Forty-two magnets, each 14 long, 6 wide and 2 thick, need a ring behind them that closes their magnetic circuit in a robot joint's motor. Their backs lie on a diameter of 100.94, and the field in the air gap is about 1 T. An aluminium disc carries the ring: its shoulder is the datum, and a 100.94 seat reaches 4 forward from it. The magnets lie from 3 to 17. A fixed plastic guard surrounds part of the rim at radius 53.4 and reaches over the ring's front at 19.1, with a radius of 3 in the corner between. The rotor turns at 1,140 rpm and gives 8.6 Nm at peak, in dry indoor air. 500 are wanted a year.

The ring has to conduct flux, so it is steel; plain S235 does, since the magnets turn with it and its field hardly changes. It is turned off tube and zinc plated against rust.

The bore is 101.0, which leaves 0.03 a side for the adhesive, both on the disc's seat and behind the magnets.

The outside is a compromise. At 104 the wall is 1.5 and the guard stays 1.4 away at the side, and 1.1 at its rounded corner. Half of each magnet's flux passes through that wall. The ring is 17.5 long, longer than the magnets, and if the flux spread evenly it would make 1 T × 3 × 14 / (1.5 × 17.5) = 1.6 T. But 3 of the spare length lie behind the magnets and only 0.5 in front, so near their front the wall carries about 1 T × 3 / 1.5 = 2.0 T. That nearly saturates mild steel, which then needs some 25 kA/m. Over the 1.6 between two magnets, and 0.7 behind the edge of each, where the field already falls, this takes at most 25 × 3 = 75 A, of the 2 × 2 × 950 = 3,800 A that two neodymium magnets give. The loss is about 2%, so the wall is still usable, with nothing to spare. A thicker wall would eat the running clearance and add inertia where it counts most.

In front the ring ends 0.5 past the magnets and 1.6 short of the guard. All edges have 0.3 chamfers, so the ring starts easily on the disc.

CAD program (OpenSCAD, mm):

```openscad
// Rotor yoke. The disc's shoulder, the brief's datum, lies at z = 22, and the front is toward +z.

$fn = 360;

EDGE = 0.3;
STATOR_OD = 96;
AIR_GAP = 0.5;
MAGNET_T = 2;
MAGNET_R = STATOR_OD / 2 + AIR_GAP;
YOKE_ID = 2 * (MAGNET_R + MAGNET_T);
YOKE_OD = 104;
Z_YOKE = 22;
Z_YOKE_TOP = 39.5;

// Half section of a ring, with all four corners chamfered by edge.
module ring_section(bore, outside, z0, z1, edge) {
    wall = (outside - bore) / 2;
    hull() {
        translate([bore / 2 + edge, z0])
            square([wall - 2 * edge, z1 - z0]);
        translate([bore / 2, z0 + edge])
            square([wall, z1 - z0 - 2 * edge]);
    }
}

rotate_extrude()
    ring_section(YOKE_ID, YOKE_OD, Z_YOKE, Z_YOKE_TOP, EDGE);
```
